- Holds both antennas at the tail of a small quadcopter.
- Datum: axis of a vertical 3.5 mm post, at the plate it stands on. x forward. A second plate lies 18 mm higher.
- Video antenna: a vertical stem, 3.5 mm across, 4.7 mm forward of the post. It comes down through the upper plate and must stop with its end 12.5 mm up. Its lead hangs below it with a 2.2 mm plug, which goes in first and must come out forwards.
- Receiver antenna: a 1.6 mm rod, 52 mm long, lying across at 4.1 mm forward and 1.7 mm up. Its 1.1 mm lead leaves forwards, 2 mm right of centre.
- A capacitor begins 10 mm forward of the post.
- The stem must not turn or lift in flight, yet the antenna must be replaceable.
- 300 a year.

Crossing bores, grooves and a side channel in one small body suit printing. It is made in PA12, upright, for a round 3.7 mm bore on the post. It fills the 18 mm between the plates, so they hold it.

The body is 5.8 mm wide and reaches 7.6 mm forward, 2.4 mm short of the capacitor.

The stem's bore is 3.4 mm, slightly tight, and starts 12.5 mm up. A 2.6 mm channel opens the front from 5.6 mm upwards. The plug passes down and out through it, while the wider stem stops on the shoulders beside it. The channel also splits the head, so a cable tie draws it shut on the stem and can be cut to change the antenna.

At the bottom, a foot 10 mm wide has a groove across its underside for the receiver antenna and another for its lead. The plate beneath closes them, but would let the antenna drop by 0.9 mm, so it is glued into its groove before the holder goes on the post.

The part in CadQuery (millimetres):

```python
"""Antenna holder. A sleeve on the rear post. Its head grips the video antenna's stem, and its foot the receiver's dipole."""

import cadquery as cq

ARM_T = 3
PLATE_T = 1.5
PAD_T = 3
POST_D = 3.5
POST_L = 18
Z_BOTTOM = PAD_T
Z_ARM = Z_BOTTOM + PLATE_T
Z_MAIN = Z_ARM + ARM_T
Z_DECK = Z_MAIN + PLATE_T
TAIL_X = -41.5
MOUNT_BORE = POST_D + 0.2
MOUNT_LEAD_IN = 0.3
ANTENNA_X = -36.8
STEM_D = 3.5
Z_STEM = 21.5
DIPOLE_X = -37.4
DIPOLE_Y = 2
DIPOLE_Z = 10.7
DIPOLE_D = 1.6
HOLDER_D, HOLDER_FOOT_W, HOLDER_FOOT_H, STEM_GRIP = 5.8, 10, 3.6, 0.1
CHANNEL_W = 2.6
COAX_D = 1.1


def post_bore():
    """The bore of a sleeve, with a lead-in at its lower end."""
    r = MOUNT_BORE / 2
    return (
        cq.Workplane("XZ")
        .polyline([(0, 0), (r + MOUNT_LEAD_IN, 0), (r, 2 * MOUNT_LEAD_IN), (r, POST_L), (0, POST_L)])
        .close()
        .revolve(360, (0, 0, 0), (0, 1, 0))
    )


def holder_grooves():
    """The dipole and its lead drop into these grooves in the holder's underside, which the main plate closes"""
    x, high = DIPOLE_X - TAIL_X, DIPOLE_Z - Z_DECK
    width = DIPOLE_D + 0.3
    dipole = (
        cq.Workplane("XZ", origin=(x, 0, 0))
        .slot2D(2 * high + width, width, 90)
        .extrude(HOLDER_FOOT_W, both=True)
    )
    lead = cq.Workplane(origin=(x, -DIPOLE_Y, 0)).box(
        HOLDER_D, COAX_D + 0.7, high + COAX_D / 2 + 0.25, centered=(False, True, False)
    )
    return dipole.union(lead)


reach, grip = ANTENNA_X - TAIL_X, Z_STEM - Z_DECK
sleeve = cq.Workplane(origin=(reach / 2, 0, 0)).slot2D(reach + HOLDER_D, HOLDER_D).extrude(POST_L)
foot = (
    cq.Workplane(origin=(DIPOLE_X - TAIL_X, 0, 0))
    .box(5, HOLDER_FOOT_W, HOLDER_FOOT_H, centered=(True, True, False))
    .edges("|Z")
    .fillet(1.5)
)
stem = cq.Workplane(origin=(reach, 0, grip)).circle((STEM_D - STEM_GRIP) / 2).extrude(POST_L)
# An open channel down the front lets the antenna's plug and lead out, and lets the tie close the head; the stem stands on its shoulders
channel = (
    cq.Workplane(origin=(reach + HOLDER_D / 2, 0, HOLDER_FOOT_H + 2))
    .slot2D(HOLDER_D + CHANNEL_W, CHANNEL_W)
    .extrude(POST_L)
)

result = sleeve.union(foot).cut(post_bore()).cut(stem).cut(channel).cut(holder_grooves())
```
